We need the deck of a quadcopter drone's body, 40 a year. It lies under a canopy. Datum: body centre, x across, y aft, in mm.
- Arm roots at (±139.8,±306.4), heading outward 30° from x. Back along each: M4 at 26 and 55, 4 mm dowels at 40.5, all 16 either side; 1.6 kN along the arm.
- M4 posts (±78;0,±150).
- M3 walls (±94;-245,-150),(±101.5;-55,45,145,245),(0,±69;±215.5).
- Canopy blocks, 2.9 screws: (±92,-182.4),(±91.4,-168.5),(±83.7,183.5),(±89.2,196.4),(±7,374).
- Radios, M3, screwed from above with no access below: (9.5,-287),(70.5,-287),(-70.5,-287),(-31.5,-287),(-27.5,-298),(5.5,-298).
- Receiver, M3: (±37;226,260).
- Panel units: 12 mm (98,105), 10 mm (-98,105), 6.35 mm (-114.7,-291.9).
- Packs of 130 x 191 at y ±104, with straps 1.5 thick round their sides, stand 36 above the deck and lift out upward.
- Reachable from above: plugs of 31 x 15 at (±17.5,-237), autopilot of 44 x 66 at y 261.
- Stowed motors, 70 across, pass the deck's edge at (±151.8,155.6).

The packs have to come out through the deck, so most of its middle is open and the rim does the work. I use 6061-T6 sheet, 2 thick, laser-cut. The laser leaves out only the dowels' holes and slots, which are milled, or drilled and reamed, to 4.2 in one set-up and kept free of anodising: a dowel has just 0.1 of play each way, and a laser's error of place can use that up. A reamer would only follow a hole that the laser had begun. It is ductile enough for pressed-in M3 nuts under the radios, in 4.2 holes, since nobody can hold a nut there. In bearing, two dowels alone would give 800 / (4 x 2) = 100 MPa.

Each pack hatch is 140 x 198, which leaves 5 at the sides and 3.5 at the ends for an edge trim, the straps and some play. Fingers don't fit in there; they grip the packs above the deck. A web 10 wide remains between the two. A hatch of 116 x 29 serves both plugs and lets the radios' leads through; one of 60 x 76 opens over the autopilot.

At the waist the deck is 113.5 wide each side. The stowed motor's edge comes to 151.8 - 35 = 116.8, so 3.3 is left.

CAD program (build123d, mm):

```python
"""Upper plate."""

import math
from build123d import *

MOTOR_DIAGONAL = 1510
ARM_Z = 428  # arm tubes' axis above the floor
ARM_ANGLE = 30  # from the cross axis
ARM_L = 455  # hinge pin to rotor axis
CORNERS = [(-1, -1), (-1, 1), (1, 1), (1, -1)]  # rotors 1 to 4: front right, rear right, rear left, front left
MOTOR_XY = MOTOR_DIAGONAL / 2 / math.sqrt(2)
HINGE_X = MOTOR_XY - ARM_L * math.cos(math.radians(ARM_ANGLE))
HINGE_Y = MOTOR_XY - ARM_L * math.sin(math.radians(ARM_ANGLE))
CLEAR = {3: 3.4, 4: 4.5, 5: 5.5}  # ISO 273 medium
CLINCH_HOLE = 4.2
ROOT_WINDOW = (-40.5, 33, 22, 6.5)  # centre, length, width, corner radius
ROOT_SCREWS = [(x, y) for x in (-26, -55) for y in (-16, 16)]
ROOT_DOWELS = [(ROOT_WINDOW[0], y) for y in (-16, 16)]  # they locate the root, and back up the screws' grip on each plate: 3 kN, against 1.6 from the thrust's moment at 2 g
DOWEL_HOLE = 4.2
DOWEL_SLOT = 0.6
DECK_T = 2
FRONT_Y = -321
TAIL_Y = 385
FLANK = [(113.5, 222), (137, 264), (143, 284), (122, -FRONT_Y)]  # from the waist round a root
TAIL = [(88, -FRONT_Y), (63, TAIL_Y)]
PLATE_FILLET = 4
WALL_X = 110
FLANGE_SCREW = 8.5
FLANGE_HOLE = 3.6
WALL_SCREW_Y = (-55, 45, 145, 245)
WALL_EAR_Y = (-245, -150)
EAR_SCREW = 16
WALL_SCREWS = [(y, EAR_SCREW) for y in WALL_EAR_Y] + [(y, FLANGE_SCREW) for y in WALL_SCREW_Y]
BULKHEAD_Y = 207
BULKHEAD_SCREW_X = (-69, 0, 69)
STANDOFF_X = 78
STANDOFF_Y = (-150, 0, 150)
STANDOFFS = [(x, y) for y in STANDOFF_Y for x in (-STANDOFF_X, STANDOFF_X)]
PACK_Y = (-104, 104)
HATCH = (140, 198)
PLUG_HATCH = (0, -239.5, 116, 29)  # x, y, width, length
PILOT_HATCH = (0, 262, 60, 76)
BUTTON_AT, SERVICE_AT, BUTTON_D, PANEL_PLAY = (98, 105), (-98, 105), 12, 0.2
M8_SOCKET = (10, 12, 13, 3, 8, 7, 5.4)  # IEC 61076-2-104
RIM_FRONT = (106, -270)
RIM_WAIST = (86, 172)
SHOULDER = [(88, 168), (111, 222)]  # the rim flares here
SHOULDER_TURN = math.atan2(SHOULDER[1][0] - SHOULDER[0][0], SHOULDER[1][1] - SHOULDER[0][1])
CANOPY_SCREW_Y = (-175, 186)
BLOCK_SCREWS = [(-10, -7), (-10, 7)]
SMA_HOLE = 6.5
STUB_AT = (-29, 0)
RECEIVER_Y = 243
RECEIVER_POSTS = [(x * 37, y * 17) for x, y in CORNERS]
RADIOS = {"Main radio": ((40, -287), (52, 58, 17)), "Emergency radio": ((-51, -287), (30, 56, 13)), "Remote ID module": ((-11, -298), (24, 44, 10))}  # place, size
RADIO_EAR = 9
ARM = [Pos(x * HINGE_X, y * HINGE_Y, ARM_Z) * Rot(0, 0, math.degrees(math.atan2(y * math.sin(math.radians(ARM_ANGLE)), x * math.cos(math.radians(ARM_ANGLE))))) for x, y in CORNERS]
RIM_SIDES = [(RIM_FRONT, math.atan2(RIM_WAIST[0] - RIM_FRONT[0], RIM_WAIST[1] - RIM_FRONT[1])), (SHOULDER[0], SHOULDER_TURN)]  # a point and the flare of flank and shoulder
RIM = [*(Pos(x * (u + (y - v) * math.tan(turn)), y, 0) * Rot(0, 0, 90 - x * (90 + math.degrees(turn))) for y, ((u, v), turn) in zip(CANOPY_SCREW_Y, RIM_SIDES) for x in (-1, 1)),
       Pos(0, TAIL_Y - 1, 0) * Rot(0, 0, 90)]  # the canopy's five screws: on its rim, x outward


def point(place, *xyz):
    return list((place * Pos(*xyz)).position)


def plan(places, points):
    """The points of each place, seen from above."""
    return [tuple(point(place, x, y, 0)[:2]) for place in places for x, y in points]


def moved(points, x, y):
    return [(u + x, v + y) for u, v in points]


ROOT_HOLES = plan(ARM, ROOT_SCREWS)
BLOCK_HOLES = plan(RIM, BLOCK_SCREWS)
STUB_HOLE = plan(ARM[:1], [STUB_AT])[0]
RADIO_HOLES = [(x + side * (width + RADIO_EAR) / 2, y) for (x, y), (width, _, _) in RADIOS.values() for side in (-1, 1)]
WALL_HOLES = [[(x * (WALL_X - inset), y) for y, inset in WALL_SCREWS] for x in (-1, 1)]
BULKHEAD_HOLES = [[(x, y * (BULKHEAD_Y + FLANGE_SCREW)) for x in BULKHEAD_SCREW_X] for y in (-1, 1)]
FLANGE_HOLES = [hole for holes in WALL_HOLES + BULKHEAD_HOLES for hole in holes]


def both_sides(half):
    """An outline from its +x half."""
    return [*half, *[(-x, y) for x, y in reversed(half)]]


def plate_outline(front):
    with BuildSketch() as outline:
        with BuildLine():
            Polyline(*both_sides([*front, *[(x, -y) for x, y in reversed(FLANK)], *FLANK, *TAIL]), close=True)
        make_face()
        fillet(outline.vertices(), PLATE_FILLET)
        with Locations(*[Pos(0, 0, -ARM_Z) * arm for arm in ARM]):
            with Locations(ROOT_DOWELS[0]):
                Circle(DOWEL_HOLE / 2, mode=Mode.SUBTRACT)
            with Locations(ROOT_DOWELS[1]):
                SlotCenterToCenter(DOWEL_SLOT, DOWEL_HOLE, rotation=90, mode=Mode.SUBTRACT)
    return outline.sketch


UPPER_HOLES = {CLEAR[4]: ROOT_HOLES + STANDOFFS, CLEAR[3]: BLOCK_HOLES + moved(RECEIVER_POSTS, 0, RECEIVER_Y), FLANGE_HOLE: FLANGE_HOLES, CLINCH_HOLE: RADIO_HOLES, SMA_HOLE: [STUB_HOLE],
               BUTTON_D + PANEL_PLAY: [BUTTON_AT], M8_SOCKET[0] + PANEL_PLAY: [SERVICE_AT]}


def drill_through(holes):
    """Cutters for {diameter: places} through a plate."""
    with BuildPart() as drills:
        for d, places in holes.items():
            with Locations(*places):
                Cylinder(d / 2, 40)
    return drills.part


with BuildPart() as plate:
    extrude(plate_outline([]), DECK_T, dir=(0, 0, 1))
    with BuildSketch():
        with Locations(*[(0, y) for y in PACK_Y]):
            RectangleRounded(*HATCH, PLATE_FILLET)
        for x, y, width, length in (PLUG_HATCH, PILOT_HATCH):
            with Locations((x, y)):
                RectangleRounded(width, length, 2 * PLATE_FILLET)
    extrude(amount=DECK_T, mode=Mode.SUBTRACT)
    add(drill_through(UPPER_HOLES), mode=Mode.SUBTRACT)

result = plate.part
```
